Four of these screws hold each end cap of an air cylinder to its aluminium barrel, and the customer's bracket is then bolted to the screws themselves. Measured from the cap's end face, the screw seats 17.5 mm down in a 9.4 mm counterbore, passes a 5.5 mm hole to 31 mm, and finds an M5 thread 15 mm deep in the barrel. The bracket lies flat on the end face and needs an M5 thread with 8 mm of engagement. At a hard stop, 16 bar on a 32 mm bore pulls with about 320 N on each screw. The halls are dry and indoors. 40,000 are needed a year.

The screw has to be a bolt at one end and a nut at the other. At 40,000 a year I head it cold from 23MnB4, roll the outer thread, drill and tap the head, harden it to class 8.8 and plate it with zinc.

The head is 9 mm in diameter and 17 mm long, so it stays 0.5 mm below the end face and the bracket bears on the cap. A 6 mm hexagon socket, 3 mm deep, drives it. The M5 thread starts at the socket's floor and gives the 8 mm asked for; the socket is wider than the thread, so the bracket's screw passes through.

The shank is 26 mm long: 13.5 mm crosses the cap and 12.5 mm enters the barrel, 2.5 times the diameter, which suits aluminium. 320 N on M5's 14.2 mm² is 23 MPa, so tightening governs, not pressure.

The part in OpenSCAD (millimetres):

```openscad
// Cap screw. z = 0 is the seat under the head, 17.5 mm below the cap's end face; the shank points to -z, into the barrel.

$fn = 96;

JIG_DRILL_POINT = 118;
M5 = 5;
M5_CORE = 4.2;
M5_PITCH = 0.8;
HEAD_D = 9;
HEAD_L = 17;
SHANK_L = 26;
SHANK_THREAD = 16;
SOCKET_AF = 6;
SOCKET_DEPTH = 3;
MOUNT_THREAD = 11;
MOUNT_DRILL = 13;
SHANK_D = M5 - 0.65 * M5_PITCH;

head = HEAD_D / 2;
shank = M5 / 2;
blank = SHANK_D / 2;
eps = 1;

// Points of an arc around (u, v), from angle a to angle b.
function arc(u, v, r, a, b, steps = 16) =
    [for (i = [0 : steps]) let (t = a + (b - a) * i / steps) [u + r * cos(t), v + r * sin(t)]];

module body() {
    rotate_extrude()
        polygon(concat(
            [
                [0, -SHANK_L],
                [shank - 0.6, -SHANK_L],
                [shank, 0.6 - SHANK_L],
                [shank, SHANK_THREAD - SHANK_L],
                [blank, SHANK_THREAD - SHANK_L + 0.4]
            ],
            arc(blank + 0.3, -0.3, 0.3, 180, 90),
            arc(head - 0.3, 0.3, 0.3, -90, 0),
            arc(head - 0.5, HEAD_L - 0.5, 0.5, 0, 90),
            [[0, HEAD_L]]
        ));
}

module socket() {
    translate([0, 0, -SOCKET_DEPTH])
        cylinder(d = SOCKET_AF / cos(30), h = SOCKET_DEPTH + eps, $fn = 6);
}

// The room of the stepped mounting hole along -z, with the last drill's point.
module drilling() {
    rotate_extrude()
        polygon([
            [0, eps],
            [0, -MOUNT_DRILL - M5_CORE / 2 * tan(90 - JIG_DRILL_POINT / 2)],
            [M5_CORE / 2, -MOUNT_DRILL],
            [M5_CORE / 2, -MOUNT_THREAD],
            [M5 / 2, -MOUNT_THREAD],
            [M5 / 2, eps]
        ]);
}

difference() {
    body();
    translate([0, 0, HEAD_L]) {
        socket();
        drilling();
    }
}
```
